We need the plate that takes heat from a server processor into five heat pipes. Measure from the centre of the processor's lid, x across, y front to back.
- Lid: 54.5 x 71.4, flat; 280 W.
- Heat pipes: 6 mm, U-shaped, crossing in x at y = -17, -6, 5, 16 and 27, to be soldered in. Their legs rise at x = ±27.5 with an 18 mm bend radius.
- Clamping: four sprung screws with 4 mm shoulders at x = ±28, y = ±58, 80 N each. The springs, 7 mm across, stand on the plate.
- Memory sockets limit it to x = ±45, voltage regulators to y = ±64.
- It must take solder and not tarnish in 35 °C air.
- Quantity: 6,000 a year.

With 280 W coming out of a small lid, copper is the choice: it conducts heat about 1.7 times as well as aluminium. The plate measures 68 x 126 x 6 mm, enough to reach the screws and 1 mm short of the regulators at each end.

Five round-bottomed grooves, 3 mm deep, take the lower half of each pipe and leave 3 mm of copper beneath. They run right across, so one pass of a cutter makes each. The pipes curve up after 19 mm of straight, so the copper also has to spread heat towards the middle.

The screws pull the ends down over the lid. At the groove nearest the middle that gives about 6,370 Nmm on 102 mm³, or 62 MPa before the pipes are soldered in. Hard copper bar takes this; annealed copper might bow.

Holes of 4.3 mm clear the shoulders. Milling suits 6,000 a year and gives a flat face; nickel plating takes the solder.

The part in FreeCAD (millimetres):

```python
"""Sink base."""

import FreeCAD as App
import Part
from FreeCAD import Vector

SINK_SCREWS = [(x, y) for x in (-28, 28) for y in (-58, 58)]
BASE = (68, 126, 6)
PIPE_D = 6
PIPE_YS = (-17, -6, 5, 16, 27)

pipes = [
    Part.makeCylinder(PIPE_D / 2, 2 * BASE[0], Vector(-BASE[0], y, BASE[2]), Vector(1, 0, 0))
    for y in PIPE_YS
]

screw_holes = [Part.makeCylinder(4.3 / 2, BASE[2], Vector(x, y, 0)) for x, y in SINK_SCREWS]

base = Part.makeBox(*BASE, Vector(-BASE[0] / 2, -BASE[1] / 2, 0))
base = base.cut(screw_holes + pipes)

result = base
Part.show(result)
```
